- Moves the water of a pool cleaning robot: 55 m³/h upward, against an estimated 18 kPa.
- Duct: 75 mm bore.
- Shaft: 8.9 mm, with a flat 3.6 mm from its axis and a shoulder under the hub. It ends 23.7 mm above that shoulder; an M4 screw with a 12 mm washer holds the hub down.
- The pump's nose just below is 28 mm across.
- Blades must end at least 5 mm below the top of the hub, to keep their distance from the guard.
- Motor: 1.25 N m at 3,200 rpm, anticlockwise seen from the outlet.
- Filtered, chlorinated water; short dry runs.
- 120 a year.

Twisted blades are costly to machine, and 120 a year don't pay for a mould, so this is printed solid in ASA.

At 72 mm it leaves 1.5 mm to the duct. The 26 mm hub continues the line of the pump's nose. Between hub and duct the water must rise at 0.0153 / 0.0039 = 3.9 m/s. Each blade climbs 16.5 mm in 60°, a pitch of 99 mm, or 5.3 m/s at 3,200 rpm. The difference is there to build pressure. The water takes 0.0153 × 18,000 = 275 W of the motor's 419 W; flow and pressure are still to be tested.

Five blades of 60° cover 300° of the circle, so they don't overlap and can be reached for cleaning up the print. They are left-handed for this direction of turning. Measured along the shaft, each thickens from 3.2 mm at the tip to 5.8 mm at the hub, where it bends most. Square to the sloping blade that is 2.9 mm and 3.7 mm.

The hub is 24 mm high, 5.3 mm above the blades. Its flatted bore takes the torque.

CAD program (FreeCAD, mm):

```python
"""Propeller."""

import math
import FreeCAD as App
import Part
from FreeCAD import Vector

OUTLET_BORE = 75
PROP_H = 24
PROP_D = OUTLET_BORE - 3
PROP_HUB = 26
PROP_BORE = 9
PROP_FLAT = 3.6
PROP_BLADES, PROP_SWEEP, PROP_RISE, PROP_CAMBER, PROP_EDGE, PROP_T = 5, 60, 16.5, 0.15, 1.4, 3.2
PROP_ROOT_EDGE, PROP_ROOT_T = 2, 6  # a blade thickens toward the hub
ORIGIN, Z = Vector(0, 0, 0), Vector(0, 0, 1)


def blade_section(along):
    """From the leading edge (0) to the trailing edge (1): left-handed, so that it lifts the water when it turns anticlockwise."""
    face = PROP_EDGE + 0.8 + PROP_RISE * along * (1 - PROP_CAMBER * (1 - along))
    belly = math.sin(math.pi * along)
    root = PROP_HUB / 2 - 2
    root_t = PROP_ROOT_EDGE + (PROP_ROOT_T - PROP_ROOT_EDGE) * belly
    tip_t = PROP_EDGE + (PROP_T - PROP_EDGE) * belly
    corners = [(root, face - root_t), (PROP_D / 2, face - tip_t), (PROP_D / 2, face), (root, face)]
    points = [Vector(x, 0, z) for x, z in corners]
    return Part.makePolygon(points + points[:1]).rotated(ORIGIN, Z, -PROP_SWEEP * along)


blade = Part.makeLoft([blade_section(k / 6) for k in range(7)], True, False, False, 8)
blades = [blade.rotated(ORIGIN, Z, k * 360 / PROP_BLADES) for k in range(PROP_BLADES)]
propeller = Part.makeCylinder(PROP_HUB / 2, PROP_H).multiFuse(blades)

bore = Part.makeCylinder(PROP_BORE / 2 + 0.05, PROP_H)
flat = Part.makeBox(PROP_BORE, PROP_BORE, PROP_H, Vector(PROP_FLAT + 0.1, -PROP_BORE / 2, 0))
propeller = propeller.cut(bore.cut(flat)).removeSplitter()

result = propeller
Part.show(result)
```
